This hub carries an optical encoder's glass disc on the tail of a motor shaft.

- Datum: a shoulder on the shaft, z toward the shaft's end. The tail is 5.99 mm across and 5 mm long, with a flat 2.6 mm from the axis, from z 0.6.
- Disc: glass, 22 mm outside, 8 mm bore, 1 mm thick, 0.8 g. Its track, 8.5 mm from the axis, faces away from the shoulder.
- The sensor's face is at z 6.9 and must stand 1.5 mm from the disc. Nothing may stand above the disc.
- The disc is moved until its track runs true within 0.003 mm, then glued.
- Motion: 4,500 rpm, with acceleration up to 200,000 rad/s².
- It must come off again for service.
- Room: a fixed bore of 15.5 mm surrounds the shaft up to z 0.4.
- Up to 95 °C; 20,000 a year.

The sensor fixes the height: 6.9 less 1.5 less the 1 mm glass puts the disc's seat at z 4.4. The seat must run square to the bore, so I turn bore, seat and spigot in one holding, from 6061 bar. Aluminium adds little inertia.

The seat is 12 mm across, a glue ring 2 mm wide that ends well inside the track. The spigot is 7.8 mm in the disc's 8 mm hole. That is loose on purpose: it leaves 0.1 mm each way to move the disc until the track runs true. The spigot is 1 mm high and ends flush with the glass.

The bore is 6 mm on the 5.99 mm tail. An M2.5 set screw, halfway up the body at z 2.2, bears on the flat. The 3 mm wall holds a 3 mm screw that does not stick out. Hub and disc have about 8e-8 kg m² together, so the hardest acceleration asks for only 0.016 N m, and the screw can be undone for service. A chamfer at the foot of the bore clears the shoulder's corner.

The part in OpenSCAD (millimetres):

```openscad
// Encoder hub.

$fn = 96;

LEAD_IN = 0.3;
TAIL_BORE = 6;  // of the encoder hub
ENCODER_HUB_D = 12;
ENCODER_HUB_L = 4.4;
ENCODER_SPIGOT_D = 7.8;  // the spigot leaves the disc room to be centred
CODE_DISC_T = 1;
eps = 0.01;

r = ENCODER_HUB_D / 2;
bore_r = TAIL_BORE / 2;
spigot_r = ENCODER_SPIGOT_D / 2;
end = ENCODER_HUB_L + CODE_DISC_T;

module hub() {
    difference() {
        rotate_extrude()
            polygon([
                [bore_r + LEAD_IN, 0],
                [r - 0.2, 0],
                [r, 0.2],
                [r, ENCODER_HUB_L],
                [spigot_r, ENCODER_HUB_L],
                [spigot_r, end - 0.2],
                [spigot_r - 0.2, end],
                [bore_r, end],
                [bore_r, LEAD_IN]
            ]);
        translate([0, 0, ENCODER_HUB_L / 2])
            rotate([-90, 0, 0])
                cylinder(d = 2.5, h = r + eps);  // M2.5 for the set screw
    }
}

hub();
```
